Design the hub for the driven wheels of a 4.6 kg cleaning robot, two per robot and 600,000 a year. A soft TPU tyre, 68 mm outside, 58 mm inside and 22 mm wide, has to stay on it for life. Measured from the face of the arm that carries the wheel, the tyre lies between 0.6 and 22.6 mm. The steel axle has a hexagon 9 mm across flats from 4.4 to 16.6 mm, then a 13 mm head that keeps the hub on. Round the axle, the arm's bearing seat stands out 4.4 mm and is 20 mm across. The axle delivers 0.8 N m at its peak in both directions, and one wheel may carry 45 N. Floors are wet and gritty.

A tyre pushed over a rim can creep off, so the tyre is moulded onto the hub. TPU bonds to ABS, and that settles the material. The rim is 58 mm across with a 2 mm wall, closed by a 2 mm web beside the arm.

The bearing seat would hit a flat web. A recess 22 mm wide dishes the middle to 4.9 mm, which clears the seat by 0.5 mm and lets the tyre run close to the arm. Behind it, a 14.4 mm boss reaches to the axle's head, and six ribs of 1.3 mm tie boss to rim.

The hexagon bore is 8.92 mm, a light press, parallel for 2.7 mm and drafted from there. Even if only that land drives, 0.8 N m puts about 78 N on each flat, over 7 mm²: 11 MPa on average and 22 MPa at the corners, where the pressure peaks. That is about half of what ABS yields at. Everything opens along the axle, so a plain two-plate mould does it.

The model, in CadQuery:

```python
"""Wheel hub. The arm's face is z = 0 and the wheel lies below it, so the brief's distances are negative here."""

import math
import cadquery as cq

WALL, DRAFT = 2.0, 0.6
GRIP, LAND = 0.08, 2.7                        # press fits in plastic: interference, and the length that has no draft
SEAT = 4.4
TYRE_WIDTH = 22
RIM_D = 58


def lean(height, draft=DRAFT):
    return abs(height) * math.tan(math.radians(draft))


def turned(*points):
    """A solid of revolution about z, from its (radius, z) profile."""
    return cq.Workplane("XZ").polyline(points).close().revolve(360, (0, 0), (0, 1))


def level(z):
    return cq.Workplane("XY", origin=(0, 0, z))


AXLE_HEAD = -16.6
AXLE_HEX = 9
WHEEL_OUT, WHEEL_IN = -0.6, -0.6 - TYRE_WIDTH

web, floor = WHEEL_OUT - WALL, -SEAT - 0.5
rim_r = RIM_D / 2
boss_r = (AXLE_HEX + 5.4) / 2

# rim and web
hub = turned(
    (0, WHEEL_OUT),
    (rim_r - lean(TYRE_WIDTH), WHEEL_OUT),
    (rim_r, WHEEL_IN),
    (rim_r - WALL, WHEEL_IN),
    (rim_r - WALL - lean(web - WHEEL_IN), web),
    (0, web),
)

# wall around the recess
recess_depth = WHEEL_OUT - floor
cup_height = web - (floor - WALL)
hub = hub.union(turned((0, web), (13, web), (13 - lean(cup_height, 1.5), floor - WALL), (0, floor - WALL)))

# ribs
rib_height = web - AXLE_HEAD
rib_length, rib_width = RIM_D - 2, 1.3
rib = (
    level(web)
    .rect(rib_length, rib_width)
    .workplane(offset=-rib_height)
    .rect(rib_length - 2 * lean(rib_height), rib_width - 2 * lean(rib_height))
    .loft(ruled=True)
)
for k in range(3):
    hub = hub.union(rib.rotate((0, 0, 0), (0, 0, 1), 60 * k))

# axle boss
hub = hub.union(turned((0, web), (boss_r, web), (boss_r - lean(rib_height, 1), AXLE_HEAD), (0, AXLE_HEAD)))

# recess in the outer face
hub = hub.cut(turned((0, WHEEL_OUT), (11, WHEEL_OUT), (11 - lean(recess_depth, 1.5), floor), (0, floor)))

# hexagonal bore: parallel over its land, and drafted from there to the axle's head
flats = AXLE_HEX - GRIP
land = floor - LAND
across_corners = 2 / math.sqrt(3)
hub = hub.cut(level(floor).polygon(6, flats * across_corners).extrude(-LAND))
hub = hub.cut(
    level(land)
    .polygon(6, flats * across_corners)
    .workplane(offset=AXLE_HEAD - land)
    .polygon(6, (flats + 2 * lean(AXLE_HEAD - land)) * across_corners)
    .loft(ruled=True)
)

# groove in the outer face
hub = hub.cut(level(WHEEL_OUT).circle((RIM_D - 3.4) / 2).circle((RIM_D - 7) / 2).extrude(-0.7))

result = hub
```
